A rover's wheel is kept on by its bearing's outer ring, and this part keeps that ring in its block and carries the shaft seal that faces the mud. From the block's outer face, 55 mm across, the ring lies 2.5 mm down in a 37.01 mm bore; the mouth is recessed to 41 mm for a 37 mm O-ring, and four M3 threads 8 mm deep lie on a 48 mm circle. The seal is 28 × 35 × 4 mm and runs on the hub, skidding pulls the wheel outward with 80 N, the wheel's spokes turn 7 mm outside the face, and the yearly need is 100.

Everything here is round about the hub's axis, so the cover is turned from 6061. A flange 55 mm across and 3 mm thick matches the block. With the screw heads it stands out 4.65 mm, clear of the spokes.

The spigot is 36.96 mm across, so it centres the seal in the bearing's own bore. It is 2.45 mm long and leaves the ring 0.05 mm of play. A longer one could hold the flange off its face and the O-ring open.

The seal is 4 mm wide and the flange only 3 mm, so the 35 mm seat runs 1 mm into the spigot. Below it the bore narrows to 33 mm. That lip stops the seal and is also what bears on the ring.

Four 3.4 mm holes take the M3 screws, and 80 N puts only 20 N on each. They are drilled in a jig.

The part in CadQuery (millimetres):

```python
"""Bearing cover. Keeps the bearing's outer ring in, and so the wheel on, and carries the seal."""

import cadquery as cq

CLEAR = {3: 3.4, 4: 4.5, 5: 5.5, 6.35: 6.8}
EDGE, SMALL_EDGE = 0.5, 0.3  # lead-in chamfers
BEARING_BLOCK, BLOCK_NOSE_D = (175, 216.5), 55  # round where it enters the rim, so that no stone finds a wedge
BEARING_Y = 204
WHEEL_BEARING, SEAL = (25, 37, 10), (28, 35, 4)  # 3805, whose two rows keep the wheel's moment off the gearbox
COVER_FLANGE = 3
COVER_BORE = 33
COVER_CIRCLE = 48
BEARING_PLAY = 0.05


def section(points):
    """A turned profile of (radius, z)."""
    return cq.Workplane("XZ").polyline(points).close()


COVER_SPIGOT, COVER_PILOT_R = BEARING_BLOCK[1] - BEARING_Y - WHEEL_BEARING[2] - BEARING_PLAY, (WHEEL_BEARING[1] - 0.04) / 2
SEAL_FLOOR = COVER_FLANGE - SEAL[2]
COVER_OUTSIDE = [(COVER_PILOT_R - SMALL_EDGE, -COVER_SPIGOT), (COVER_PILOT_R, SMALL_EDGE - COVER_SPIGOT), (COVER_PILOT_R, 0), (BLOCK_NOSE_D / 2, 0),
                 (BLOCK_NOSE_D / 2, COVER_FLANGE - EDGE), (BLOCK_NOSE_D / 2 - EDGE, COVER_FLANGE)]
COVER_INSIDE = [(SEAL[1] / 2 + EDGE, COVER_FLANGE), (SEAL[1] / 2, COVER_FLANGE - EDGE), (SEAL[1] / 2, SEAL_FLOOR), (COVER_BORE / 2, SEAL_FLOOR), (COVER_BORE / 2, -COVER_SPIGOT)]

cover = (
    section([*COVER_OUTSIDE, *COVER_INSIDE])
    .revolve(360, (0, 0, 0), (0, 1, 0))
    .faces(">Z")
    .workplane(origin=(0, 0, 0))
    .polarArray(COVER_CIRCLE / 2, 45, 360, 4)
    .hole(CLEAR[3])
)

result = cover
```
